We need the left cover for the seat support of a ride-on hospital tug; its partner meets it on the centre plane. Datum: the lower rear mounting stud, projected to the centre plane; x forward, z up. The floor is at z −138.

Four M5 studs end 107 from the centre plane, at (0, 0), (0, 327), (255, 307) and (247, −46). Inside stand the frame's post, x −26 to 25, and its seat beam, forward to x 265 and up to z 347. The seat's underside is at z 352.

Leave ways out for:
- a floor duct in front, from x 303 forward, 132 wide, z −66 to −3;
- a crossbar, x −70 to −26, z −10 to 6;
- hitch plates behind it, z −73 to −10;
- a 63.5 wide backrest strap, leaving rearward at z 338 to 347.

Ahead of x 70, keep z 50 to 220 free for calves. Covers beside the crossbar start 113 from the centre plane. Expect shoe knocks and daily wiping; 20 a year.

A large, shallow half-shell at 20 a year suits vacuum forming: one simple tool, then a router for the edges. I use ABS, which stands knocks and can be formed 110 mm deep. It thins on the way: the tool covers 0.23 m² and its sides add 0.25 m², so 3 mm sheet would come out at about 1.4 mm on average. I start from 5 mm sheet, which leaves about 2.4 mm, and have it blown up before the tool rises, so that the face gives its share to the sides. The program draws a nominal 3 mm throughout.

The side view is a C. Its column hides the post, its upper arm the seat beam, and the lower arm the end of the floor duct. The space between stays open for the calves.

The walls draw in by 3° toward the outer face, so the part comes off its tool. The rear edge is rounded by 25 mm. The front edges have a softened bevel, with no sharp corner at the rider's legs.

The outer face is 110 mm from the centre plane, so its inside rests on the 107 mm studs. Four 5.5 mm holes take the screws. The inner edge stops 0.5 mm short of the centre plane, leaving a 1 mm seam.

Duct and strap each get a routed opening at the edge, and crossbar and hitch share one. The halves therefore close from the sides around a finished frame, and come off without disturbing the seat.

The part in CadQuery (millimetres):

```python
"""Left pedestal: the left cover of the seat support.

x points forward, y to the left, z up from the floor; the brief's datum lies at x = -937, z = 138.
"""

import math
import cadquery as cq

CLEAR = {3: 3.4, 4: 4.5, 5: 5.5, 6: 6.6, 8: 9}  # clearance holes
WALL, DRAFT = 3, 3  # covers
SEAM, TRIM_R = 0.5, 10  # half the gap between left and right halves; corners of routed openings
PEDESTAL_BOTTOM, PEDESTAL_TOP, PEDESTAL_Y = 40, 486, 110
PEDESTAL = [(-1095, 15, 0), (-620, 15, 0), (-620, 171, 36), (-884, 159, 42), (-903, 270, 400), (-886, 370, 24), (-652, 381, 40), (-640, 515, 0), (-1007, 515, 0), (-1120, 255, 450)]
PEDESTAL_BEVEL, PEDESTAL_EDGE, PEDESTAL_SOFT = 19, 25, 8
PEDESTAL_SILL = [(-1135, 10, 0), (-600, 10, 0), (-600, 66, 0), (-958, PEDESTAL_BOTTOM + 1, 0), (-958, 147, TRIM_R), (-1012, 147, TRIM_R), (-1012, 132, 0), (-1135, 132, 0)]  # cut away below
PEDESTAL_OPENINGS = [(-650, 50, -600, 138, 68), (-1045, 471, -1000, 500, 35)]  # floor duct, backrest strap: x0, z0, x1, z1, half width
SEAT_CORNER_STUD = (-682, 445)
PEDESTAL_STUDS = [(-937, 138), (-937, 465), SEAT_CORNER_STUD, (-690, 92)]


def around(corners):
    """Each corner with its radius and the unit vectors toward the one before and the one after."""
    spots = [cq.Vector(x, z) for x, z, _ in corners]
    return [(p, c[2], (spots[k - 1] - p).normalized(), (spots[(k + 1) % len(spots)] - p).normalized()) for k, (p, c) in enumerate(zip(spots, corners))]


def inset(corners, by):
    """The outline moved inward by a distance, its radii kept concentric."""
    out = []
    for p, r, a, b in around(corners):
        convex = 1 if b.cross(a).z > 0 else -1
        q = p + (a + b).normalized() * (convex * by / math.sin(a.getAngle(b) / 2))
        out.append((q.x, q.y, max(r - convex * by, 2) if r else 0))
    return out


def outline(corners, y):
    """A closed side outline (x, z) of straights and tangent arcs at y."""
    turns = []
    for p, r, a, b in around(corners):
        half = a.getAngle(b) / 2
        turns.append((p + a * (r / math.tan(half)), p + (a + b).normalized() * (r / math.sin(half) - r), p + b * (r / math.tan(half)), r))
    last = turns[-1][2]
    wire = cq.Workplane("XZ", origin=(0, y, 0)).moveTo(last.x, last.y)
    for start, middle, end, r in turns:
        wire = wire.lineTo(start.x, start.y)
        if r:
            wire = wire.threePointArc((middle.x, middle.y), (end.x, end.y))
    return wire.close()


def rectangle(u0, v0, u1, v1, r=0):
    return [(u0, v0, r), (u1, v0, r), (u1, v1, r), (u0, v1, r)]


def across(corners, y0, y1):
    """A side outline (x, z) extruded between two y."""
    return outline(corners, y0).extrude(y0 - y1)


def drafted(corners, y0, y1):
    """A side outline that holds at y = 0 and draws in by DRAFT toward +y."""
    slope = math.tan(math.radians(DRAFT))
    wires = [outline(inset(corners, y * slope), y).val() for y in (y0, y1)]
    return cq.Workplane(obj=cq.Solid.makeLoft(wires, True))


def upright(e):
    return e.BoundingBox().zlen > 1e-3


def pedestal_form(wall=0):
    """The left half of the pedestal as a solid; with wall, the tool that it is formed over."""
    profile, top = inset(PEDESTAL, wall), PEDESTAL_Y - wall
    form = drafted(profile, -10, top)
    form = form.edges(">Y").filter(lambda e: upright(e) and e.Center().x < -1000).fillet(PEDESTAL_EDGE - wall)
    bevel = PEDESTAL_BEVEL - 0.55 * wall
    form = form.edges(">Y").filter(lambda e: upright(e) and e.Center().x > -950).chamfer(bevel)
    return (
        form.edges()
        .filter(lambda e: upright(e) and e.Center().x > -950 and e.BoundingBox().ylen < 0.1 and e.Center().y > 50)
        .fillet(PEDESTAL_SOFT - wall)
    )


def make_left_pedestal():
    bounds = cq.Workplane("XY", origin=(-1200, SEAM, PEDESTAL_BOTTOM)).box(700, 200 - SEAM, PEDESTAL_TOP - PEDESTAL_BOTTOM, centered=False)
    pedestal = pedestal_form().cut(pedestal_form(WALL)).intersect(bounds)
    pedestal = pedestal.cut(across(PEDESTAL_SILL, -1, 200))
    for x0, z0, x1, z1, y in PEDESTAL_OPENINGS:
        pedestal = pedestal.cut(across(rectangle(x0, z0, x1, z1, TRIM_R), -1, y))
    studs = cq.Workplane("XZ", origin=(0, PEDESTAL_Y, 0)).pushPoints(PEDESTAL_STUDS).circle(CLEAR[5] / 2).extrude(5)
    return pedestal.cut(studs)


result = make_left_pedestal()
```
